Two of these members, end to end, carry the rear of a sieve's crank plate across a beach robot's sifter frame.

- Datum: the frame's middle plane, where the 6 mm crank plate stands.
- Each member reaches from the plate's face to a top rail, whose inner face is 471 mm from the datum.
- The frame's other tubes are 25 mm square, and tops must be flush.
- A brace of the same size meets the rear face about 354 mm in from that rail.
- Load: the sieve's rod pushes and pulls the plate with up to 700 N, fore and aft, 91 mm to one side of the datum. It reverses 7.8 times a second for hours.
- Sand and salt air; 24 a year.

The load never stops reversing, so the joint at the crank plate decides this part. Splitting the cross member lets the plate run through between the halves. Each half then butts on the plate and is welded all round, so all four walls carry load.

The piece is 25 mm square steel tube, sawn to 471 - 3 = 468 mm and powder-coated with the frame. It has no holes, which would start cracks.

The wall is 2.5 mm. That gives a section modulus of (25⁴ - 20⁴) / (6 × 25) = 1,540 mm³, against 1,040 mm³ with 1.5 mm, so the same moment stresses the weld a third less. The rod's offset makes 700 × 0.091 = 64 N m. Shared by both tubes, that is 21 MPa each way. The fore and aft push adds to it, so the weld should be strain-gauged on the first machine.

CAD program (FreeCAD, mm):

```python
"""Crank tube. It lies along z from one end; either end may butt on the crank plate, 3 mm from the frame's middle plane."""

import FreeCAD as App
import Part
from FreeCAD import Vector

TUBE, FRAME_IN = 25, 471
CRANK_WALL = 2.5
CRANK_PLATE_T = 6

length = FRAME_IN - CRANK_PLATE_T / 2
inside = TUBE - 2 * CRANK_WALL

# Square tube along z from 0, rounded outside and sharp inside
outer = Part.makeBox(TUBE, TUBE, length, Vector(-TUBE / 2, -TUBE / 2, 0))
corners = [e for e in outer.Edges if e.BoundBox.ZLength > length / 2]
outer = outer.makeFillet(CRANK_WALL, corners)
bore = Part.makeBox(inside, inside, length, Vector(-inside / 2, -inside / 2, 0))

result = outer.cut(bore)
Part.show(result)
```
